- Closes the gap round an arm tube where it leaves the hub of a drone, against spray and dust. 360 a year.
- Datum: x along the tube from the hub's centre, z up from the tube's axis.
- Tube: 50 mm outside.
- The block that holds the tube ends at x = 298, 76 mm wide and 60 mm high.
- At x = 324 the hub's cover has an opening 75.5 mm wide that reaches up to z = 28. The cover's wall leans inward, and at the top of the opening its inside lies at x = 319. The cover drops on from above, later.
- A soft gasket lies below at the same place, its top at z = −27.
- Further out, the tube is free until x = 569.
- Fitted by sliding it along the tube from the outer end.
- No load but rotor wash; sun and rain.

The piece has to change from a wide, square opening to a round tube, with no load to speak of. A thin shell does it: 1.2 mm of ASA, which stands sunlight.

It starts against the block at x = 298, 82 mm wide and 55 mm high, and ends at x = 428, nearly round and 52.6 mm across. There its inside is 50.2 mm, close enough to bond to the tube. Where it passes the cover it is 73 mm wide at x = 324 and 74.3 mm at x = 319, so the opening leaves at least 0.6 mm on each side. Its underside sinks 0.3 mm into the gasket.

The shell narrows all the way outward, in width and in height, so one core draws out of the wide end with no side action. With 360 a year from such a simple mould, injection moulding is worth its tool. The gate sits at the wide end, which the cover hides.

The part in CadQuery (millimetres):

```python
"""Root fairing."""

import cadquery as cq

ROOT_T = 16
ROOT_AT = (222, 290)  # middles of the two ribs, ROOT_T thick, of the block that holds the tube
FAIRING_W, FAIRING_H, FAIRING_CORNER, FAIRING_WALL = 82, 55, 2.5, 1.2
FAIRING_FROM, FAIRING_TO = ROOT_AT[1] + ROOT_T / 2, 428
FAIRING_END_D = 52.6


def fairing_body(inset=0):
    """Squarish at the hub, round at the tube; the flanks hollow out toward the tube."""
    sections = []
    for along in (step / 5 for step in range(6)):
        high = FAIRING_H + (FAIRING_END_D - FAIRING_H) * along - 2 * inset
        wide = high + (FAIRING_W - FAIRING_H) * (1 - along) ** 1.8
        corner = FAIRING_CORNER - inset + (FAIRING_END_D / 2 - 0.2 - FAIRING_CORNER) * along**1.3
        section = cq.Sketch().rect(wide, high).vertices().fillet(corner)
        sections.append(section.moved(cq.Location(cq.Vector(0, 0, (FAIRING_TO - FAIRING_FROM) * along))))
    return cq.Workplane("YZ", origin=(FAIRING_FROM, 0, 0)).placeSketch(*sections).loft()


result = fairing_body().cut(fairing_body(FAIRING_WALL))
```
